Select the part that turns the mains of a 680 W charger, 90 to 264 V and up to 7.6 A, into direct current, 1,500 a year. It stands on a 1.6 mm board with four 1.4 mm holes at 12.5, 2.5, −5 and −12.5 mm from its middle, in a row 2.9 mm in front of its back, which lies on an insulating pad on a heat sink. A spring clip presses on its front with 50 N at 17.75 mm above the board, where the front must stand 5 mm from the back.

The highest mains peaks at 264 × 1.414 = 373 V, and the current reaches 7.6 A. I take a bought single-row bridge in the GBJ package, rated 800 V and 15 A, about twice both.

At 7.6 A the mean current is 6.8 A through two diodes in series. At 0.9 V each that makes 12 W, so the flat back must lie on the sink. The body is 30 × 20 mm and 5 mm thick, and the clip's 50 N spreads to 0.08 MPa over the pad.

Shoulders on the leads seat on the board and hold the body 7.75 mm above it. That puts its middle at 17.75 mm, under the clip's nose, so it is pressed evenly. The package's 3.5 mm screw hole stays empty.

The 1.1 mm leads have 0.3 mm of play in their holes and project 1.4 mm below the board for soldering.

The part in CadQuery (millimetres):

```python
"""Bridge rectifier."""

import cadquery as cq

FIN_T = 2
FIN_PITCH = 7.5
SINK_LIFT = 3
CHIP_Z = SINK_LIFT + FIN_T / 2 + (2 + 0.5) * FIN_PITCH  # middle of the package's empty screw hole, above the board
CHIP_T = 5
LEADS = {  # lead diameter and places, in the order of the pin numbers
    "bridge": (1.1, [(x, 2.9) for x in (12.5, 2.5, -5, -12.5)])}
LEAD_L = 3


def leads(kind, height):
    """Pins through the board, under shoulders that seat on it."""
    d, places = LEADS[kind]
    pins = cq.Workplane("XY").pushPoints(places).circle(d / 2).extrude(-LEAD_L)
    shoulders = cq.Workplane("XY").pushPoints(places).rect(d + 1, d).extrude(height)
    return pins.union(shoulders)


kind = "bridge"
width = 30
thick = CHIP_T
height = 20
hole_down = 5

foot = CHIP_Z + hole_down - height
hole = cq.Workplane("XZ", origin=(0, 0, CHIP_Z)).circle(1.75).extrude(-thick)
chip = (
    cq.Workplane("XY", origin=(0, 0, foot))
    .box(width, thick, height, centered=(True, False, False))
    .cut(hole)
    .union(leads(kind, foot))
)

result = chip
```
